Sachets leave a feeder on a belt, under a free-turning roller that presses them down. Please design that roller.

- It turns on two ball bearings of 3 x 7 x 3 mm on a fixed 3 mm shaft. Their outer faces should be level with the roller's ends.
- At rest the shaft's axis is 8 above the belt. The gap under the roller should then be 1.5 to 2.5, so that a sachet 3 thick lifts it a little.
- The side plates are 82 apart; sachets are 75 wide.
- Springs push each end of the shaft down, with about 2.5 N when a sachet is under it and 3.4 N at full lift.

Belt speed is about 70 mm/s, and the place is dry. Keep it light, since it flies. One per feeder, 20 a year.

With under 7 N in all, strength isn't the issue. The roller has to be round, light and free. I print it in PETG, standing upright on a brim, so that every layer is a circle.

A diameter of 12 leaves a gap of 2 over the belt, so a 3 mm sachet lifts it by 1. The length is 81: it covers the 75 mm sachet and keeps 0.5 from each side plate.

A bore of 6.5 runs right through. It clears the 3 mm shaft, saves weight and leaves a wall of 2.75. Each end has a seat 7.06 in diameter and 3 deep, so the bearing sits level with the end against a small shoulder. The 0.06 is room for adhesive. Printed holes aren't true enough for that fit, so both seats are reamed. A 0.3 chamfer leads the bearing in.

The part in OpenSCAD (millimetres):

```openscad
// Separator roller.

$fn = 96;

BOND = 0.06;  // room for the adhesive in a round seat
ROLLER_BEARING = [7, 3];
ROLLER_D = 12;
ROLLER_HALF = 40.5;
BORE_D = 6.5;
LEAD = 0.3;
eps = 0.01;

// A bearing seat from a face at z = 0 down into the part, with a lead-in chamfer.
module seat(d, depth, lead) {
    translate([0, 0, -depth])
        cylinder(d = d, h = depth + eps);
    // the cone runs on past the face at the same slope
    translate([0, 0, -lead])
        cylinder(r1 = d / 2, r2 = d / 2 + lead + eps, h = lead + eps);
}

difference() {
    cylinder(d = ROLLER_D, h = 2 * ROLLER_HALF, center = true);
    cylinder(d = BORE_D, h = 2 * ROLLER_HALF + 2 * eps, center = true);
    for (side = [0, 1])  // seats for 683 bearings
        mirror([0, 0, side])
            translate([0, 0, ROLLER_HALF])
                seat(ROLLER_BEARING[0] + BOND, ROLLER_BEARING[1], LEAD);
}
```
